Please design one pin for three joints in a laboratory cabinet: two door hinges, and the sliding end of the stay that stops the door. That makes 4,500 a year.

Each joint stacks two 2.66 mm steel plates with a 0.8 mm washer between them, 6.12 mm in all. Paint on the plates can add about 0.3 mm. The hinge holes are 4.0 mm. At the stay, the hole is 4.2 mm and the slot 4.4 mm wide. The pin stands upright, goes in from above and must not lift out when the door is jolted. A technician should be able to take it out again.

The door turns through 98 degrees by hand. If somebody pushes it past its stop with 40 N, the worst joint sees about 180 N across the pin. Buffer may drip on it, and it gets wiped with water and 70% ethanol.

Everything on this pin is round about one axis, so it is turned from bar in one set-up and parted off at the head. Stainless 303 cuts freely and needs no coating, which would eat into the running clearance.

The shank is 3.94 mm, 0.06 mm under the hinge holes. A head 7 mm across and 1.5 mm high rests on the upper plate. Below the stack, a groove 3.2 mm in diameter and 0.7 mm wide takes a standard E-clip, which comes off with a screwdriver. The groove starts 6.72 mm under the head, so the 6.12 mm stack has 0.6 mm to spare and paint on the plates' faces can't jam the joint. Paint inside the hinge holes would: 0.3 mm over four faces is about 0.075 mm a coat, which closes a 4.0 mm hole to 3.85 mm, and the shank no longer goes in. Mask the hinge holes, or ream them to 4.0 mm after painting. The stay's hole and slot stay wide enough with paint, at 4.05 and 4.25 mm.

The plates' middles are 3.46 mm apart. Bending is at most 180 x 3.46/(π x 3.94³/32) = 104 MPa, which 303 carries. The groove lies outside the loaded length, so its smaller section doesn't matter. A 0.3 mm chamfer leads the tip in.

The model, in FreeCAD:

```python
"""Hinge pin."""

import FreeCAD as App
import Part
from FreeCAD import Vector

THICK = 2.66
PIN_D = 4
WASHER = 0.8
PIN_PLAY = 0.6
PIN_GRIP, PIN_R = 2 * THICK + WASHER, PIN_D / 2 - 0.03
PIN = [(PIN_R - 0.3, -2.9), (PIN_R, -2.6), (PIN_R, -PIN_PLAY - 0.7), (1.6, -PIN_PLAY - 0.7), (1.6, -PIN_PLAY), (PIN_R, -PIN_PLAY), (PIN_R, PIN_GRIP), (3.5, PIN_GRIP), (3.5, PIN_GRIP + 1.5)]  # groove for DIN 6799 3.2
profile = [(0, PIN[0][1]), *PIN, (0, PIN[-1][1])]

points = [Vector(x, 0, z) for x, z in profile]
face = Part.Face(Part.makePolygon(points + [points[0]]))

result = face.revolve(Vector(0, 0, 0), Vector(0, 0, 1), 360)
Part.show(result)
```
